We need 30,000 a year of the rear half of a launcher's round middle section. Datum: axis at mid-height, z up, rear +y, angles from +x toward +y.

- Front half: meets at y = 0 with a tongue 0.95 x 2 mm; 2.2 mm screws go in from the rear at x −72, z 57.5 and −74.
- Flared sections: butt at z ±69, 153.4 mm inside. Lugs 12° wide, 3 mm high, reach in to radius 74.4. They turn 17° to 32° and 152° (top, clockwise from above) or 28° and 148° (bottom, anticlockwise), holding 0.5 N m each.
- Discs, 2 mm, radius 75.8: undersides at z 65 and −67. Screws along x, 2.9 mm: y 40, z 57.5, face x 60.2; y 65, z −57.5, face x 29.
- Upper disc: 5.6 mm posts at x ±10, y 71.8.
- Door, 49 x 77 mm, on +x: 9 mm latch catches at x 66.5, y 29.
- Plugs, up to 11 mm thick, enter along x at z −54, y 22 and 44. They get knocked.

The knocked plugs decide the special feature here. Left to themselves, they would lever on their sockets' solder joints. Two collars with 12 mm bores leave an 11 mm plug 0.5 mm a side, so the wall takes the blow. They share an oblong pad and end at radius 82, nearly 5 mm outside the skin.

The shell is injection-moulded ABS with a 2 mm wall, drawn along y. A slide along x forms the collars, the door opening and the disc screws' counterbores; the seam screws' counterbores lie in the main draw.

The posts on the upper disc reach past the 74.4 mm radius of the spigot's bore, so the spigot has a 26.4 mm gap there. The same gap sets the disc's angle to within 0.9 mm a side (0.7°), as only the posts' rounded backs reach into it; the disc's screws then draw it true.

A square ledge behind the wall catches the latch. The discs' grooves have 8° conical faces, which release from the mould. The lugs run under springy hooks past 0.5 mm detents.

The part in build123d (millimetres):

```python
"""Rear shell."""

from functools import cache
from math import radians, sin, sqrt, tan
from build123d import *

WALL = 2
CORE_DRAFT = 0.6  # ribs, bosses and core pins
BIG_CLEAR = 3.2
BIG_BOSS = 6.2
BIG_SINK = 6
SMALL_CLEAR = 2.5
SMALL_BOSS = 5.2
SMALL_SINK = 4.7
FLARE_WALL = 1.8
SEAM_R = 78.5
NECK_R = SEAM_R - FLARE_WALL
HALF_H, WAIST_R = 69, 75.5
TONGUE_W, TONGUE_L, TONGUE_END = 0.95, 2, 52
SPIGOT_R, SPIGOT_H = NECK_R - 0.3, 10
BORE_R = SPIGOT_R - WALL
LUG_ANGLES, LUG_ARC, LUG_H = (28, 148, 268), 12, 3
TWIST, HOOK_TIP, HOOK_PLAY, DETENT, DETENT_FLANK = 17, 2.6, 0.25, 0.5, 25
DISC_Z = 65
GROOVE_PLAY = 0.25
LEDGE_T = 1.3
RING_SLOPE = tan(radians(8))  # ring faces are cones, so that a half shell draws
SCREW_Z = 57.5
DECK_SCREWS_Y = (-40, 40)
FLOOR_SCREWS_Y = (-40, 65)
SEAM_SCREW_X, SEAM_SCREWS_Z = -72, (SCREW_Z, -HALF_H - 5)
HATCH_W = 49
HATCH_H = 77
LEDGE_X = 72.8
LEDGE_H = 3
LEDGE_L = 8
LATCH_W = 9
NOTCH_Y = 29
CATCH_X = 66.5
POWER_Y, REMOTE_Y, SOCKET_Z = 22, 44, -54
COLLAR_D, COLLAR_BORE, COLLAR_END_R = 15, 12.2, 82  # for a wall round the plugs
POST_X = 10
POWER_X, REMOTE_X = 69, 54.5
ON_BASE = (Align.CENTER, Align.CENTER, Align.MIN)
X, Y, Z = Vector(1, 0, 0), Vector(0, 1, 0), Vector(0, 0, 1)


def facing(point, way):
    """A place whose z axis points that way."""
    return Plane(origin=point, z_dir=way).location


def boss(d, height, draft=CORE_DRAFT, mode=Mode.ADD):
    """A round boss or hole that narrows from its base; a negative draft widens it."""
    return Cone(d / 2, d / 2 - height * tan(radians(draft)), height, align=ON_BASE, mode=mode)


def sector(r0, r1, z0, z1, start, end):
    """A piece of a ring between two angles."""
    with BuildPart() as ring:
        with BuildSketch(Plane.XZ.rotated((0, 0, start))):
            Polygon((r0, z0), (r1, z0), (r1, z1), (r0, z1), align=None)
        revolve(axis=Axis.Z, revolution_arc=end - start)
    return ring.part


@cache
def waist(inset=0.0):
    """The solid middle section, so far inside its skin."""
    with BuildPart() as solid:
        with BuildSketch(Plane.XZ):
            with BuildLine():
                arc = ThreePointArc((SEAM_R - inset, -HALF_H), (WAIST_R - inset, 0), (SEAM_R - inset, HALF_H))
                Polyline(arc @ 1, (0, HALF_H), (0, -HALF_H), arc @ 0)
            make_face()
        revolve(axis=Axis.Z)
    return solid.part


def waist_strip(outer, inner, z0, z1):
    """A strip of the wall's section between two depths under the skin and two heights."""
    with BuildSketch() as strip:
        with BuildLine():
            a, b = (ThreePointArc((SEAM_R - k, -HALF_H), (WAIST_R - k, 0), (SEAM_R - k, HALF_H)) for k in (outer, inner))
            Line(a @ 0, b @ 0)
            Line(a @ 1, b @ 1)
        make_face()
        with Locations((0, z0)):
            Rectangle(2 * SEAM_R, z1 - z0, align=Align.MIN, mode=Mode.INTERSECT)
    return strip.sketch


def half_shell(side):
    """Wall, spigots, grooves and twist slots that both shells have; side is -1 in front, 1 at the rear."""
    top, root = HALF_H + SPIGOT_H, NECK_R + 0.2
    rise = (root - BORE_R) * RING_SLOPE
    with BuildPart() as shell:
        with BuildSketch(Plane.XZ):
            add(waist_strip(0, WALL, -HALF_H, HALF_H))
            # Deck and floor both lie on their groove's lower face, with the play above them
            for up, ledge in ((1, DISC_Z), (-1, DISC_Z - GROOVE_PLAY)):
                groove = ledge + WALL + GROOVE_PLAY
                spigot = [(BORE_R, groove), (root, groove - rise), (root, HALF_H), (SPIGOT_R, HALF_H), (SPIGOT_R, top - 0.8), (SPIGOT_R - 0.8, top), (BORE_R, top)]
                ring = [(BORE_R, ledge - LEDGE_T), (root, ledge - LEDGE_T - rise), (root, ledge + rise), (BORE_R, ledge)]
                shoulder = [(root, HALF_H), (root + 2, HALF_H - 2 * RING_SLOPE), (root + 2, HALF_H)]
                for corners, mode in ((spigot, Mode.ADD), (ring, Mode.ADD), (shoulder, Mode.SUBTRACT)):
                    Polygon(*[(r, up * z) for r, z in corners[::up]], align=None, mode=mode)
        revolve(axis=Axis.Z if side > 0 else Axis((0, 0, 0), -Z), revolution_arc=180)
        for end in (Rot(0, 0, 0), Rot(0, 180, 0)):
            add([end * twist_slot(180 - angle) for angle in LUG_ANGLES if (angle < 180) == (side > 0)], mode=Mode.SUBTRACT)
    return shell.part


def round_spigot(angle):
    """A plane inside the spigot that faces outward at this angle; its x runs round the spigot and its y up."""
    return Plane.YZ.rotated((0, 0, angle)).offset(BORE_R - 5)


def twist_slot(angle):
    """The way of one lug: down through the spigot, then round under a springy hook and past its detent"""
    # The three detents of a joint hold about 3 N m, over twice what turns the machine on its feet
    r0, r1, half, top, lug = BORE_R - 1, SPIGOT_R + 1, LUG_ARC / 2, HALF_H + SPIGOT_H, HALF_H + LUG_H
    root, tip, hook, run = angle - half - 0.1, angle + TWIST - half - 1, lug + HOOK_PLAY, 1 / tan(radians(DETENT_FLANK))
    length, lead_in = (BORE_R * sin(radians(tip - start)) for start in (root, angle + half))
    with BuildPart() as slot:
        add(sector(r0, r1, HALF_H, hook, root, tip + 1))
        with BuildSketch(round_spigot(angle + half)):
            Polygon((-HOOK_PLAY * run, hook), (DETENT * run, lug - DETENT), (DETENT * run + 0.5, lug - DETENT), (lead_in - 0.3, hook), align=None)
        extrude(amount=9, mode=Mode.SUBTRACT)
        add(sector(r0, r1, HALF_H, top + 1, tip, tip + LUG_ARC + 2))
        # The hook is as high as the spigot at its root; its back slopes to the mouth, and leads a lug that lands on it there
        with BuildSketch(round_spigot(tip)):
            Polygon((0, hook + HOOK_TIP), (0, top + 1), (-length, top + 1), (-length, top), align=None)
        extrude(amount=9)
    return slot.part


def seat_x(y):
    """Where an ear of the deck or floor meets its seat in the shell."""
    return round(sqrt((BORE_R - 0.4) ** 2 - (abs(y) + BIG_BOSS / 2) ** 2), 1)


def side_screws(side):
    return [(y, z) for ys, z in ((DECK_SCREWS_Y, SCREW_Z), (FLOOR_SCREWS_Y, -SCREW_Z)) for y in ys if y * side > 0]


def side_seats(side):
    """Pads inside the wall that the side screws bear on"""
    d, lean = BIG_SINK + 3, tan(radians(CORE_DRAFT))
    with BuildPart() as seats:
        for y, z in side_screws(side):
            with BuildSketch(Plane(origin=(seat_x(y), y, z), x_dir=(-lean, side, 0), z_dir=(1, side * lean, 0))):
                Circle(d / 2)
                Polygon((0, -d / 2), (d, -d / 2 - d * lean), (d, d / 2 + d * lean), (0, d / 2), align=None)
            extrude(amount=25)
        add(waist(WALL / 2), mode=Mode.INTERSECT)
    return seats.part


def side_openings(side):
    """The counterbores and the shell's half of the hatch opening, all drawn along x"""
    with BuildPart() as openings:
        with Locations((BORE_R - 15, 0, 0)):
            Box(40, HATCH_W, HATCH_H, align=(Align.MIN, Align.CENTER, Align.CENTER))
        if side > 0:
            with Locations((BORE_R - 15, 0, 0)):
                Box(40, NOTCH_Y, LATCH_W + 1, align=(Align.MIN, Align.MIN, Align.CENTER))
        add(waist(WALL), mode=Mode.SUBTRACT)
        for y, z in side_screws(side):
            with Locations(facing((seat_x(y) - 0.1, y, z), X)):
                Cylinder(BIG_CLEAR / 2, WALL + 0.1, align=ON_BASE)
            with Locations(facing((seat_x(y) + WALL, y, z), X)):
                boss(BIG_SINK, BORE_R + 25 - seat_x(y) - WALL, -CORE_DRAFT)
    return openings.part


def hatch_ledges(side):
    """Lips behind the top and the bottom edge of the hatch"""
    with BuildPart() as ledges:
        for end in (-1, 1):
            for z, height, length in ((HATCH_H / 2, LEDGE_H, LEDGE_L), (HATCH_H / 2 + LEDGE_H / 2, LEDGE_H - 0.8, HATCH_W / 2 - 4)):
                with BuildSketch(Plane.XZ):
                    with Locations((LEDGE_X, end * z)):
                        Rectangle(3, height, align=(Align.MIN, Align.CENTER))
                extrude(amount=length, dir=Y * side, taper=-CORE_DRAFT)
        add(waist(WALL - 0.5), mode=Mode.INTERSECT)
    return ledges.part


def latch_keeper():
    """The square ledge that the hatch's barb catches behind"""
    with BuildPart() as keeper:
        with BuildSketch(Plane.XZ.offset(-NOTCH_Y)):
            with Locations((CATCH_X, 0)):
                Rectangle(4, LATCH_W, align=(Align.MIN, Align.CENTER))
        extrude(amount=5, dir=Y, taper=-CORE_DRAFT)
        add(waist(WALL / 2), mode=Mode.INTERSECT)
    return keeper.part


def seam_tongue(play=0.0):
    """The lap along both seams, broken by the hatch"""
    outer, inner, hatch = WALL - TONGUE_W - play, WALL + 2 * play, HATCH_H / 2 + 3 - play
    with BuildPart() as tongue:
        with BuildSketch(Plane.XZ):
            add(waist_strip(outer, inner, -TONGUE_END - play, TONGUE_END + play).mirror(Plane.YZ))
            add(waist_strip(outer, inner, hatch, SCREW_Z + 4 + play))
            add(waist_strip(outer, inner, -SCREW_Z - 4 - play, -hatch))
        extrude(amount=TONGUE_L + 2 * play, dir=Y)
    return tongue.part


def seam_bosses(side, d):
    """Bosses for the two screws that close the left seam, each tied to the wall."""
    with BuildPart() as bosses:
        for z in SEAM_SCREWS_Z:
            with BuildSketch(Plane.XZ):
                with Locations((SEAM_SCREW_X, z)):
                    Circle(d / 2)
                    Rectangle(6, d / 2, align=(Align.MAX, Align.CENTER))
            extrude(amount=40, dir=Y * side, taper=-CORE_DRAFT)
        Cylinder(SPIGOT_R - 0.4, 2 * (HALF_H + SPIGOT_H), mode=Mode.INTERSECT)
    return bosses.part


def collars():
    """Two collars on an oblong pad, which take the side load off the sockets"""
    with BuildPart() as solid:
        with BuildSketch(Plane.YZ.offset(45)):
            with Locations(((POWER_Y + REMOTE_Y) / 2, SOCKET_Z)):
                SlotCenterToCenter(REMOTE_Y - POWER_Y, COLLAR_D + 2)
        extrude(amount=40)
        add(waist(-0.6), mode=Mode.INTERSECT)
        with Locations(*[facing((45, y, SOCKET_Z), X) for y in (POWER_Y, REMOTE_Y)]):
            boss(COLLAR_D + 0.6, 40)
        Cylinder(COLLAR_END_R, 2 * HALF_H, mode=Mode.INTERSECT)
        add(waist(WALL / 2), mode=Mode.SUBTRACT)
    return solid.part


def collar_bores():
    with BuildPart() as bores:
        with Locations(*[facing((x - 2, y, SOCKET_Z), X) for x, y in ((POWER_X, POWER_Y), (REMOTE_X, REMOTE_Y))]):
            boss(COLLAR_BORE - 0.2, 35, -CORE_DRAFT)
    return bores.part


def seam_counterbores():
    with BuildPart() as bores:
        with Locations(*[facing((SEAM_SCREW_X, WALL, z), Y) for z in SEAM_SCREWS_Z]):
            boss(SMALL_SINK - 0.2, 45, -CORE_DRAFT)
    return bores.part


def post_notch():
    """The gap in the rear spigot that clocks the deck by its posts"""
    with BuildPart() as notch:
        with Locations((0, 0, DISC_Z + WALL / 2)):
            Box(2 * POST_X + SMALL_BOSS + 1.2, SEAM_R, SPIGOT_H + 4, align=(Align.CENTER, Align.MIN, Align.MIN))
        Cylinder(SPIGOT_R + 0.2, 2 * (HALF_H + SPIGOT_H + 3), mode=Mode.INTERSECT)
    return notch.part


with BuildPart() as shell:
    add(half_shell(1))
    add([side_seats(1), hatch_ledges(1), latch_keeper(), seam_bosses(1, SMALL_SINK + 2.5), collars()])
    for cut in (side_openings(1), collar_bores(), seam_tongue(0.1), post_notch(), seam_counterbores()):
        add(cut, mode=Mode.SUBTRACT)
    with Locations(*[facing((SEAM_SCREW_X, 0, z), Y) for z in SEAM_SCREWS_Z]):
        Cylinder(SMALL_CLEAR / 2, WALL, align=ON_BASE, mode=Mode.SUBTRACT)

result = shell.part
```
